Two fans cool a control unit from the front. They need a wall across the case that carries them and keeps warm air from flowing back round them. In mm: x from the left seen from behind, y forward from the rear, z up.
- Fans: 60 square, 25 deep, on the rear side of the wall at y 443. Centres x 43 and 103.5, z 47; M3 screws on 50 squares.
- Case inside: x 1–194, floor z 11, cover z 119.
- Rims along both walls reach in to x 11 and x 184, underside z 118, with rounded corners below. The part goes down through a 30 long gap in them at y 368–398 and is slid forward beneath them.
- Two drawn M4 collars for the case's feet stand 1.2 up from the floor at x 25 and 170, y 430. The part is held 1.5 above its seat while it slides over them.
- Floor screws: M3 from below at x 40 and 155, y 451.
- A display cable passes at x 170, z 99, in a grommet for a 16 hole.
- Indoor air, 0 to 40 °C, out of sight.

Out of sight and in dry air, galvanised steel is enough. The part is 1 mm sheet, turret punched with one bend.

The wall is 192 mm wide, so 0.5 mm stays open at each side. It cannot be a plain rectangle, because the rims hang in its upper corners. There it stops at z 115.5, while the middle 172 mm rises to z 118.5, half a millimetre under the cover.

The foot turns forward, away from the fans. It is 169 mm wide and so passes between the rims, which stand 173 mm apart. Only the thin wall needs the gap.

Each fan draws its air through a 57 mm bore, with a 3.5 mm web between the two. Eight drawn M3 collars take the fan screws and two more the floor screws, so no loose nuts are needed in a closed corner.

The part in build123d (millimetres):

```python
"""Fan baffle."""

from build123d import *

T = 1                                       # sheet; every bend's inside radius is one thickness
MID, BEND = T / 2, 2 * T
RELIEF_DEPTH = 3.5
WIDTH = 195
BOTTOM, TOP = 10, 120
FLOOR, DECK = BOTTOM + T, TOP - T           # inner faces of floor and cover
FLANGE, EDGE = 11, 6                        # flange width, screw line
COLLAR_H = {3: 1.1, 4: 1.2}
SEAM = 0.5
FANS = [(43, 47), (103.5, 47)]
FAN_HOLES = 50
FAN_BORE = 57
BAFFLE_Y, BAFFLE_X, BAFFLE_SCREWS, GROMMET, GROMMET_D = 443, (T + SEAM, WIDTH - T - SEAM), [(40, 451), (155, 451)], (170, 99), 16


def grid(centre, dx, dy):
    """Screw places: the corners of a rectangle, or the ends of a line if one side is 0."""
    return sorted({(centre[0] + i * dx / 2, centre[1] + j * dy / 2) for i in (-1, 1) for j in (-1, 1)})


FAN_SCREWS = [p for fan in FANS for p in grid(fan, FAN_HOLES, FAN_HOLES)]
ABOVE = (Align.CENTER, Align.CENTER, Align.MIN)
BELOW = (Align.CENTER, Align.CENTER, Align.MAX)
CUT = Mode.SUBTRACT


def places(way, level, points):
    """Places on the plane x, y or z = level, their z pointing along way; points give the other two coordinates."""
    turn = {"+z": (0, 0, 0), "-z": (180, 0, 0), "-y": (90, 0, 0), "+y": (-90, 0, 0), "+x": (0, 90, 0), "-x": (0, -90, 0)}[way]
    k = "xyz".index(way[1])
    return [Location((*p[:k], level, *p[k:]), turn) for p in points]


def about(middle, size):
    return middle - size / 2, middle + size / 2


def block(xs, ys, zs, mode=Mode.ADD):
    with Locations((xs[0], ys[0], zs[0])):
        Box(xs[1] - xs[0], ys[1] - ys[0], zs[1] - zs[0], align=Align.MIN, mode=mode)


def fold(axis, span, path, t=T):
    """Bent sheet over a span along an axis; path is its middle line in the other two coordinates."""
    plane = {"x": Plane.YZ.offset(span[0]), "y": Plane.XZ.offset(-span[1]), "z": Plane.XY.offset(span[0])}[axis]
    with BuildSketch(plane) as section:
        for side in (Side.LEFT, Side.RIGHT):
            with BuildLine():
                Polyline(*path)
                offset(amount=t / 2, side=side, kind=Kind.INTERSECTION)
            make_face()
        for before, corner in zip(path, path[1:-1]):
            for k, radius in ((1, 2 * t), (0, t)):
                fillet(section.vertices().sort_by_distance(Vector(corner))[:k + 1].sort_by_distance(Vector(before))[k], radius)
    extrude(section.sketch, span[1] - span[0], dir=plane.z_dir)


def holes(at, d, depth=T):
    with Locations(at):
        Cylinder(d / 2, depth, align=BELOW, mode=CUT)


def collars(at, thread=3):
    """Drawn and tapped collars."""
    with Locations(at):
        Cylinder((thread + T) / 2, COLLAR_H[thread], align=ABOVE)
        Cylinder(thread / 2, 2 * COLLAR_H[thread], mode=CUT)


with BuildPart() as p:
    wall, low = BAFFLE_Y + MID, FLOOR + RELIEF_DEPTH
    fold("x", (FLANGE + BEND, WIDTH - FLANGE - BEND), [(wall, low), (wall, FLOOR + MID), (BAFFLE_SCREWS[0][1] + EDGE, FLOOR + MID)])
    block(BAFFLE_X, about(wall, T), (low, DECK - RELIEF_DEPTH))
    block((FLANGE + SEAM, WIDTH - FLANGE - SEAM), about(wall, T), (low, DECK - SEAM))
    holes(places("-y", BAFFLE_Y, FANS), FAN_BORE)
    holes(places("-y", BAFFLE_Y, [GROMMET]), GROMMET_D)
    collars(places("+y", BAFFLE_Y + T, FAN_SCREWS) + places("+z", FLOOR + T, BAFFLE_SCREWS))

result = p.part
```
